A turning drum, about 22 kg with its load, runs in bearings in upright plates, and this bed holds the plates in line. Take x from the first plate's outer face and y from the drum's axis, which lies 140 mm above the deck. Three plates, each 20 thick, start at x 0, 92 and 429. They have M6 threads in their feet, in mid-thickness, at y −100 and 85, and the first also at y 180. The feet stand 128 mm below the axis and reach from y −125 to 110, the first plate's to 205. The drum's discs have a radius of 110 mm. The bed is held by M8 threads under the deck at x 54, 154, 254 and 354, y −155 and 210. The chamber leaves x −196 to 564 and y −260 to 390 free. The drive turns the drum with up to 20 N m, in air wet with coating. Yearly need: five.

The bearings stay in line only if the plates stand parallel, so each plate gets its own groove, 20.1 wide and 3 deep, and all three are milled in one set-up. Along its groove each plate can still shift 0.3 mm either way, as the M6 screws pass 6.6 mm holes. So these are tightened only once the shaft sits in both bearings and has drawn the plates in line.

Between discs and deck there are 30 mm. A 15 mm plate uses half and leaves 15 under the drum. Below a groove 12 mm remains; the M6 heads are sunk 6.5 mm from underneath, so the bed lies flat and 5.5 mm is left to clamp.

The outline is 502 × 405 mm with 8 mm corners, which takes in all plates and both rows of M8 screws. These pass plain 9 mm holes from above, so the whole drum unit can be built on a bench and then bolted down. Aluminium 6061 keeps it to about 8 kg; anodising protects it from the wet.

The part in CadQuery (millimetres):

```python
"""Drum bed. Here the first plate's outer face lies at x 556 and the drum's axis at y 310; z counts up from the deck."""

import cadquery as cq

DRUM_Y = 310
BED_X0, BED_X1, BED_Y0, BED_Y1, BED_T, BED_GROOVE = 528, 1030, 135, 540, 15, 3
BED_SCREW_XS, BED_SCREW_YS = (610, 710, 810, 910), (155, 520)
PLATE_T, HEAD_X, MIDDLE_X, TAIL_X = 20, 556, 648, 985
PLATE_SCREWS, HEAD_SCREWS = (-100, 85), (-100, 85, 180)
CLEAR = {3: 3.4, 4: 4.5, 5: 5.5, 6: 6.6, 8: 9, 12: 13.5}
SINK = {4: 8, 5: 10, 6: 11}

BED_SCREWS = [(x, y) for x in BED_SCREW_XS for y in BED_SCREW_YS]

bed = (
    cq.Workplane("XY", origin=(BED_X0, BED_Y0, 0))
    .box(BED_X1 - BED_X0, BED_Y1 - BED_Y0, BED_T, centered=False)
    .edges("|Z")
    .fillet(8)
)

for x, screws in ((HEAD_X, HEAD_SCREWS), (MIDDLE_X, PLATE_SCREWS), (TAIL_X, PLATE_SCREWS)):
    groove = cq.Workplane("XY", origin=(x - 0.05, BED_Y0, BED_T - BED_GROOVE)).box(
        PLATE_T + 0.1, BED_Y1 - BED_Y0, BED_GROOVE, centered=False
    )
    # The YX plane faces down, so its points are (y, x)
    bed = (
        bed.cut(groove)
        .copyWorkplane(cq.Workplane("YX"))
        .pushPoints([(DRUM_Y + y, x + PLATE_T / 2) for y in screws])
        .cboreHole(CLEAR[6], SINK[6], 6.5)
    )

result = (
    bed.copyWorkplane(cq.Workplane("XY", origin=(0, 0, BED_T)))
    .pushPoints(BED_SCREWS)
    .hole(CLEAR[8])
)
```
